This is the lower end of a coil-over damper on a tracked robot's swing arm. It joins the damper rod to the arm and carries the spring. Distances run from the arm's eye along the damper.

- The arm is 20 mm thick, with a 10.1 eye in an end of 12 radius, and turns by up to 20 degrees against the damper.
- The rod ends in an M10 thread 10 long, below a 22 mm collar whose face is at 35.
- The spring is 43 outside, of 7 or 8 mm wire, and its end rests at 28.
- At the bump stop the damper presses with up to 13 kN.
- Twin wheels leave 52 mm between their rims, and a wheel hub leaves 20 free beyond the eye.
- Mud and water; the joint must come apart with hand tools.
- Each robot has eight, so 800 a year.

Nearly everything here is round about the damper's axis, so it is turned from C45 bar, then slotted and drilled. The 40 mm body has a 20.6 slot for the arm. Its throat is 21 from the eye, 9 clear of the arm's end.

A 44 mm flange takes the spring at 28 and leaves 4 to each wheel rim. The 25 mm neck above it centres the coil and meets the rod's collar at 35, so the bump stop's load goes through that face and not the M10 thread.

The pin is a shoulder screw, 10 x 25 with an M8 end. It seats on the far cheek with 0.2 play under its head, so tightening it can't pinch the arm. The price is that the far side rests on the M8 thread: 6,500 / 36.6 = 178 MPa in shear, which a hardened screw bears. A 17 mm counterbore sinks the head until it ends 21.7 from the axis, within the flange's 22. The M8 end is 13 long and the far cheek 9.7 thick, so it stands 3.3 out and ends 23.3 from the axis. That is past the flange, and leaves 2.7 to the wheel rim.

The part in FreeCAD (millimetres):

```python
"""Damper clevis. About the arm's eye; z runs away from the damper, so distances toward it are negative here. The pin lies along x."""

import FreeCAD as App
import Part
from FreeCAD import Vector

ARM_T = 20
SPRING_D = 43
LOW_SEAT = 28
LEFT, RIGHT, UP = Vector(1, 0, 0), Vector(-1, 0, 0), Vector(0, 0, 1)
EDGE = 0.5


def turned(contour):
    """A solid turned about z from a contour of (diameter, z)."""
    points = [Vector(d / 2, 0, z) for d, z in contour]
    face = Part.Face(Part.makePolygon(points + [points[0]]))
    return face.revolve(Vector(0, 0, 0), Vector(0, 0, 1), 360)


def drill(part, holes):
    """Cuts the holes in the part."""
    tools = [Part.makeCylinder(d / 2, depth + 0.5, at - way * 0.5, way) for d, at, way, depth in holes]
    return part.cut(tools)


CLEVIS_D = 40
CLEVIS_TOP = -LOW_SEAT - 7
CLEVIS_GAP = ARM_T + 0.6
CLEVIS_THROAT = -21
CLEVIS_PIN_L = 25  # the pin is a shoulder screw, which seats on the far cheek
CLEVIS_SEAT = CLEVIS_PIN_L - CLEVIS_GAP / 2 - 0.2
CLEVIS = (
    (0, CLEVIS_TOP),
    (25 - 2 * EDGE, CLEVIS_TOP),
    (25, CLEVIS_TOP + EDGE),
    (25, -LOW_SEAT),
    (SPRING_D + 1 - 2 * EDGE, -LOW_SEAT),
    (SPRING_D + 1, -LOW_SEAT + EDGE),
    (SPRING_D + 1, 4 - LOW_SEAT - EDGE),
    (SPRING_D + 1 - 2 * EDGE, 4 - LOW_SEAT),
    (CLEVIS_D, 4 - LOW_SEAT),
    (CLEVIS_D, 8),
    (CLEVIS_D - 6, 11),
    (0, 11),
)
CLEVIS_HOLES = (
    (10, Vector(0, 0, CLEVIS_TOP), UP, CLEVIS_THROAT - CLEVIS_TOP),
    (17, Vector(CLEVIS_D / 2, 0, 0), RIGHT, CLEVIS_D / 2 - CLEVIS_SEAT),
    (10.1, Vector(CLEVIS_SEAT, 0, 0), RIGHT, CLEVIS_SEAT - CLEVIS_GAP / 2),
    (8, Vector(-CLEVIS_D / 2, 0, 0), LEFT, (CLEVIS_D - CLEVIS_GAP) / 2),
)

clevis = turned(CLEVIS)
clevis = clevis.cut(
    Part.makeBox(CLEVIS_GAP, 2 * CLEVIS_D, 12 - CLEVIS_THROAT, Vector(-CLEVIS_GAP / 2, -CLEVIS_D, CLEVIS_THROAT))
)
clevis = drill(clevis, CLEVIS_HOLES)

result = clevis.removeSplitter()
Part.show(result)
```
